In a pneumatic gripper, a pair of these levers turns the piston's stroke into sideways travel of the fingers. Each swings on a 3.97 mm shaft in a recess 4.2 mm high. Measured from that shaft, a 3 mm cross pin lies 13.25 mm to one side and moves 2.8 mm either way, at right angles to that side. The opposite lever, whose shaft is 26.5 mm away, works on the same pin at the same height. The finger has a round socket, 5 mm in diameter, running from 10.75 to 15.25 mm ahead of the shaft, and it must move 2.5 mm either way in a straight line. The pin pushes each lever with up to 110 N. The joints are greased and see two million cycles a year; 600 levers are needed annually.

Pin, shaft and socket all rub under load, so the lever is 16MnCr5, milled from flat bar and case-hardened to 58 HRC over a tough core. The pivot, ball and notch are then ground.

The finger's arm is 12 mm long against 13.25 mm at the pin. That gives the asked travel and a tenth more force: about 130 N at the end of the swing. It ends in a 4.97 mm ball, which can tilt and slide in the round socket. The ball is cut flat at the lever's 4 mm thickness. At the root of its 3.4 mm neck the bending stress is about 127 N × 3.8 mm / 3.86 mm³ = 125 MPa.

The other arm is an open fork, 3.04 mm wide, so the pin can shift by the 0.3 mm that the swing demands. Beyond 9.2 mm it is cut to 1.85 mm thick. Two levers then overlap on one pin with 0.3 mm between them, and the same piece, turned over, serves the other side.

The part in FreeCAD (millimetres):

```python
"""Lever. Bell crank about z: a half-lapped fork for the cross pin, and a ball with two flats for the finger."""

import FreeCAD as App
import Part
from FreeCAD import Vector

MOUTH = 0.3  # lead-in at both ends of the pivot hole
PIVOT_D = 4
LEVER_T, HUB_R, LEVER_OUT = 4, 4, 12  # the shorter outer arm gains a tenth in force; its ball end works in the finger's socket
FORK_W, FORK_TIP, FORK_R, NOTCH_W, NOTCH_AT, NOTCH_MOUTH = 6.8, 15.2, 1, 3.04, 12.9, 0.5
LAP_AT, LAP_PLAY = 9.2, 0.15  # the forks overlap, with more room between them than the recess lets them wander
SHOULDER_AT, SHOULDER_W, NECK_D, LEVER_BALL_D = 8.2, 5.4, 3.4, 4.97
LEVER_END = LEVER_OUT + 2.3  # a small flat on the ball
Y = Vector(0, 1, 0)
Z = Vector(0, 0, 1)
SIDES = (1, -1)

# The lever in plan, the fork towards -x
bottom = -LEVER_T / 2
outline = Part.makePolygon([
    Vector(0, FORK_W / 2, bottom),
    Vector(-FORK_TIP, FORK_W / 2, bottom),
    Vector(-FORK_TIP, -FORK_W / 2, bottom),
    Vector(-FORK_W / 2, -FORK_W / 2, bottom),
    Vector(-SHOULDER_W / 2, -SHOULDER_AT, bottom),
    Vector(SHOULDER_W / 2, -SHOULDER_AT, bottom),
    Vector(FORK_W / 2, 0, bottom),
    Vector(0, FORK_W / 2, bottom),
])
lever = Part.Face(outline).extrude(Z * LEVER_T)
tips = [e for e in lever.Edges
        if abs(e.CenterOfMass.x + FORK_TIP) < 1e-4 and abs(e.CenterOfMass.z) < 1e-4]
lever = lever.makeFillet(FORK_R, tips)
corner = Vector(-FORK_W / 2, -FORK_W / 2, 0)
lever = lever.makeFillet(3, [e for e in lever.Edges if e.CenterOfMass.distanceToPoint(corner) < 1e-4])

# The hub's seam is turned into the fork
hub = Part.makeCylinder(HUB_R, LEVER_T, Vector(0, 0, bottom)).rotated(Vector(0, 0, 0), Z, 180)
lever = lever.fuse(hub).removeSplitter()

neck = Part.makeCylinder(NECK_D / 2, LEVER_OUT - SHOULDER_AT, Vector(0, -SHOULDER_AT, 0), -Y)
ball = Part.makeSphere(LEVER_BALL_D / 2, Vector(0, -LEVER_OUT, 0), Y)
lever = lever.fuse(neck).fuse(ball).removeSplitter()
lever = lever.common(Part.makeBox(4 * FORK_TIP, 2 * LEVER_END, LEVER_T,
                                  Vector(-2 * FORK_TIP, -LEVER_END, bottom)))

lap = Part.makeBox(FORK_TIP, 2 * FORK_W, LEVER_T, Vector(-LAP_AT - FORK_TIP, -FORK_W, -LAP_PLAY))
lever = lever.cut(lap)

# The notch, with its mouth widened at 45 degrees
sides = Part.makePolygon([
    Vector(-NOTCH_AT, NOTCH_W / 2, -LEVER_T),
    Vector(-FORK_TIP + NOTCH_MOUTH, NOTCH_W / 2, -LEVER_T),
    Vector(-FORK_TIP, NOTCH_W / 2 + NOTCH_MOUTH, -LEVER_T),
    Vector(-FORK_TIP - NOTCH_W / 2 - NOTCH_MOUTH, 0, -LEVER_T),
    Vector(-FORK_TIP, -NOTCH_W / 2 - NOTCH_MOUTH, -LEVER_T),
    Vector(-FORK_TIP + NOTCH_MOUTH, -NOTCH_W / 2, -LEVER_T),
    Vector(-NOTCH_AT, -NOTCH_W / 2, -LEVER_T),
])
end = Part.Arc(Vector(-NOTCH_AT, -NOTCH_W / 2, -LEVER_T),
               Vector(-NOTCH_AT + NOTCH_W / 2, 0, -LEVER_T),
               Vector(-NOTCH_AT, NOTCH_W / 2, -LEVER_T)).toShape()
notch = Part.Face(Part.Wire(sides.Edges + [end])).extrude(Z * (2 * LEVER_T))
lever = lever.cut(notch)

lever = lever.cut(Part.makeCylinder(PIVOT_D / 2, 2 * LEVER_T, Vector(0, 0, -LEVER_T)))
for face in SIDES:
    lever = lever.cut(Part.makeCone(PIVOT_D / 2 + MOUTH, PIVOT_D / 2, MOUTH,
                                    Z * (face * LEVER_T / 2), Z * -face))

result = lever.removeSplitter()
Part.show(result)
```
